Between a toy rover's axle and its removable wheel sits a small driver that passes up to 0.27 N m in both directions and stays on the axle when the wheel comes off. Measured inward from the axle's outer end, the steel is 3.7 mm across for 8 mm, knurled from 1 to 7 mm, then 3.96 mm across, and a fixed bearing boss begins at 11.5 mm; the wheel's socket bottoms on the axle's end and is a hexagon 7.10 mm across flats there, 7.24 mm at a depth of 6.4 mm, followed by a round recess 10 mm across. A screw into the axle's end clamps the wheel, and the yearly need is 120,000.

Nylon suits this piece: it is tough enough to be pressed over a knurl without splitting, and it moulds in one shot.

The outside is a hexagon 7.06 mm across flats that narrows by 0.6° a side. That matches the socket's taper, so the play stays at about 0.09 mm on each flat along its whole length. At 0.27 N m the load near the edges of the six flats is 0.27 / (6 × 0.002) = 22.5 N each, spread over about 6 mm.

The bore is 3.62 mm, 0.08 mm under the axle's tip, and the knurl bites into it. The piece is 9.8 mm long, flush with the axle's end, so it overlaps the thicker part of the axle by 1.8 mm. There the bore opens to 4.08 mm, with a chamfer to start it.

A round collar, 9.6 mm across and 3.2 mm long, fills the socket's recess with clearance. The inner end stops 1.7 mm short of the bearing boss.

The part in build123d (millimetres):

```python
"""Wheel coupler. z = 0 is its inner end; it is pressed on the axle's knurled tip, flush with its end."""

import math
from build123d import *

TRACK = 152
DRAFT, FINE_DRAFT = 1, 0.6  # degrees a side: the collar; the hexagon
LEAD_IN = 0.3  # at the bore's mouth
HUB_FLOOR = -10
HEX, COLLAR_D, COLLAR_L, COUPLER_START = 7, 9.6, 3.2, -19.8
AXLE_D = 3.96
TIP_D = 3.7
TIP_FROM = 58
UP = (Align.CENTER, Align.CENTER, Align.MIN)
CUT = Mode.SUBTRACT


def slope(angle):
    return math.tan(math.radians(angle))


def posts(spots, d, root, tip, draft=FINE_DRAFT, mode=Mode.ADD):
    """Bosses or cored holes along z: d across at the tip, wider by their draft at the root."""
    high = abs(tip - root)
    with Locations(*[Location((x, y, root), (180 * (tip < root), 0, 0)) for x, y in spots]):
        if draft:
            Cone(d / 2 + high * slope(draft), d / 2, high, align=UP, mode=mode)
        else:
            Cylinder(d / 2, high, align=UP, mode=mode)


def holes(spots, d, start, end):
    posts(spots, d, start, end, 0, CUT)


def lead_ins(spots, d, mouth, way, size=LEAD_IN):
    """Chamfers at the mouths of holes that run from there along way."""
    posts(spots, d, mouth, mouth + way * size, 45, CUT)


long = HUB_FLOOR - COUPLER_START
with BuildPart() as coupler:
    posts([(0, 0)], COLLAR_D - 0.1, 0, COLLAR_L, DRAFT)
    with BuildSketch(Plane.XY.offset(COLLAR_L)):
        RegularPolygon(HEX / 2 + 0.03, 6, major_radius=False)
    extrude(amount=long - COLLAR_L, taper=FINE_DRAFT)
    chamfer(coupler.edges().group_by(Axis.Z)[-1], 0.3)
    holes([(0, 0)], TIP_D - 0.08, 0, long)
    holes([(0, 0)], AXLE_D + 0.12, 0, TIP_FROM - TRACK / 2 - COUPLER_START)
    lead_ins([(0, 0)], AXLE_D + 0.12, 0, 1)

result = coupler.part
```
